A child of three picks this stamp out of a drawing board and sets it on the screen to print a square. It carries a magnet 25 mm square with R4 corners, a 3.5 mm wide band 1.5 mm thick, which must stand 0.2 mm below the underside and not be picked out. From that underside as datum, it stows in a guide 29.7 mm square with R6.25 corners, where four sprung barbs, 1.6 mm wide at the middles of the sides, stand 28.6 mm apart at a height of 2.0 mm and must hold it when the board is upside down. It may be pulled with 90 N, may be up to 15 mm tall, and is needed 200,000 times a year.

The guide fixes the foot: 29.2 mm square with R6.2 corners, for 0.25 mm of play a side. The foot is 1.4 mm high, with a 0.5 mm lead-in below. Above it the sides step in by about 0.4 mm on a 35 degree slope, so the barbs snap over and let go again when the child pulls.

The grip is a peg 13.4 mm thick at its root and 11.2 mm high, tapered by 5 degrees and rounded on top. The whole stamp is 15 mm tall. It is injection moulded in ABS, with the peg cored from below to keep its wall near 1.8 mm.

The magnet is glued into a groove 1.3 mm deep with 0.2 mm of clearance a side, which leaves little edge for a fingernail. A raised rim runs round the top of the plate. The plate stays thicker than the peg's wall round the groove and may show sinks.

The model, in CadQuery:

```python
"""Square stamp."""

from math import radians, tan
import cadquery as cq

WALL = 1.8
RIB = 1.2
DRAFT = 1
INSIDE_R = 0.5
PIN_PLAY = 0.1
STAMP_W = 29.2
STAMP_R = 6.2
STAMP_T = 3.8
RIM_W = 1.3
RIM_H = 0.9
PEG_D, PEG_H, PEG_R, PEG_DRAFT = 13.4, 11.2, 3.5, 5
PAD_W = 25
PAD_BAND = 3.5
PAD_T = 1.5
PAD_PROUD = 0.2
SHOULDER = 0.4
SHOULDER_Z = 1.4
RAMP = 35
LEAD_IN = 0.5


def block(z0, z1, grow=0.0, angle=DRAFT):
    """The stamp's outline, grown all round, extruded from z0 to z1 with draft (negative: it widens upward)."""
    width, radius = STAMP_W + 2 * grow, STAMP_R + grow
    outline = cq.Sketch().rect(width, width)
    if radius > 0:
        outline = outline.vertices().fillet(radius).reset()
    return cq.Workplane("XY", origin=(0, 0, z0)).placeSketch(outline).extrude(z1 - z0, taper=angle)


peg_z, seat = STAMP_T + PEG_H, (PAD_W - STAMP_W) / 2

piece = block(SHOULDER_Z, STAMP_T + RIM_H, -SHOULDER + 0.05).faces(">Z").edges().fillet(0.5)
piece = piece.cut(block(STAMP_T, peg_z, -SHOULDER - RIM_W, -DRAFT).faces("<Z").edges().fillet(INSIDE_R))

peg = (
    cq.Workplane("XY", origin=(0, 0, STAMP_T))
    .circle(PEG_D / 2)
    .extrude(PEG_H, taper=PEG_DRAFT)
    .faces(">Z").edges().fillet(PEG_R)
)
piece = (
    piece.union(peg)
    .edges(
        cq.selectors.BoxSelector(
            (-PEG_D / 2 - 0.1, -PEG_D / 2 - 0.1, STAMP_T - 0.01),
            (PEG_D / 2 + 0.1, PEG_D / 2 + 0.1, STAMP_T + 0.01),
            boundingbox=True,
        )
    )
    .fillet(INSIDE_R)
)

# foot with a lead-in and a shoulder for the catches
piece = piece.union(block(0, SHOULDER_Z, angle=0).faces("<Z").edges().fillet(LEAD_IN))
piece = piece.union(block(SHOULDER_Z, SHOULDER_Z + SHOULDER / tan(radians(RAMP)), angle=RAMP))

# close groove for the magnet, which leaves little edge to pick at, and cores inside it
depth = PAD_T - PAD_PROUD
groove = block(0, depth, seat + 2 * PIN_PLAY).cut(
    block(0, depth, seat - PAD_BAND - 2 * PIN_PLAY, -DRAFT)
)
core = (
    block(0, STAMP_T - WALL, seat - PAD_BAND - 2 * PIN_PLAY - RIB)
    .faces(">Z").edges().fillet(INSIDE_R)
)
peg_core = (
    cq.Workplane("XY")
    .circle((PEG_D + 0.6) / 2 - WALL)
    .extrude(peg_z - WALL, taper=PEG_DRAFT)
    .faces(">Z").edges().fillet(PEG_R - WALL)
)

result = piece.cut(groove).cut(core).cut(peg_core)
```
